We need the sheet for a servo motor's rotor core, 1,512,000 a year. The core carries magnets on its outside and turns at up to 4500 rpm with 9 N m at peak.

The shaft's seat is 20 mm, knurled to 20.06, with one keyway 5 mm wide whose floor lies 8.5 mm from the axis. The magnets are arcs with an inner radius of 17.54 mm, in two rows of eight, each row 31.5 mm long. Neighbours in a row stand 1.4 mm apart, and the core has to space them while their glue cures.

To cancel cogging, the rear row must stand 7.5° round from the front row. Both rows take their angle from the same keyway. I would like a single die.

One die has to give two magnet angles. I put the eight spacing tabs 3.75° off the key. Sheets laid one way make the front pack; the same sheets turned over put their tabs 3.75° to the other side, so the rows stand 7.5° apart.

The sheet is 0.5 mm electrical steel, stamped, with bonding varnish on the strip; 63 sheets bake into each pack. The disc is 35 mm across. Half a magnet's flux, from 6.9 mm of arc, turns into a ring 7.5 mm deep, so the iron is worked no harder than the magnet's face and needs no more depth.

Tabs are 1.2 mm wide and 0.8 mm high, which leaves 0.1 mm to each magnet. The 20 mm bore presses onto the knurl. The key is part of the sheet, 4.85 mm wide, with its tip 8.65 mm from the axis: it clears the keyway's floor by 0.15 mm, so the bore centres the sheet and the key only sets its angle.

The model, in build123d:

```python
"""Rotor lamination."""

import math
from build123d import *

CORE_SEAT = 20
CORE_KEYWAY_W = 5
CORE_KEYWAY_X = 8.5
TEETH = 12
SHEET = 0.5
POLES, CORE_OD, TAB_W, TAB_H = 8, 35, 1.2, 0.8
CORE_KEY_PLAY = 0.15  # of the key in each sheet's bore
MAGNET_ROWS = 2
ROW_TURN = 360 / math.lcm(TEETH, POLES) / MAGNET_ROWS

with BuildPart() as lamination:
    with BuildSketch():
        Circle(CORE_OD / 2)
        with PolarLocations(CORE_OD / 2, POLES, ROW_TURN / 2):
            Rectangle(2 * TAB_H, TAB_W)  # these space the magnets
        Circle(CORE_SEAT / 2, mode=Mode.SUBTRACT)
        with Locations((CORE_KEYWAY_X + CORE_KEY_PLAY, 0)):
            RectangleRounded(CORE_KEYWAY_W, CORE_KEYWAY_W - CORE_KEY_PLAY, SHEET, align=(Align.MIN, Align.CENTER))  # key
    extrude(amount=SHEET)

result = lamination.part
```
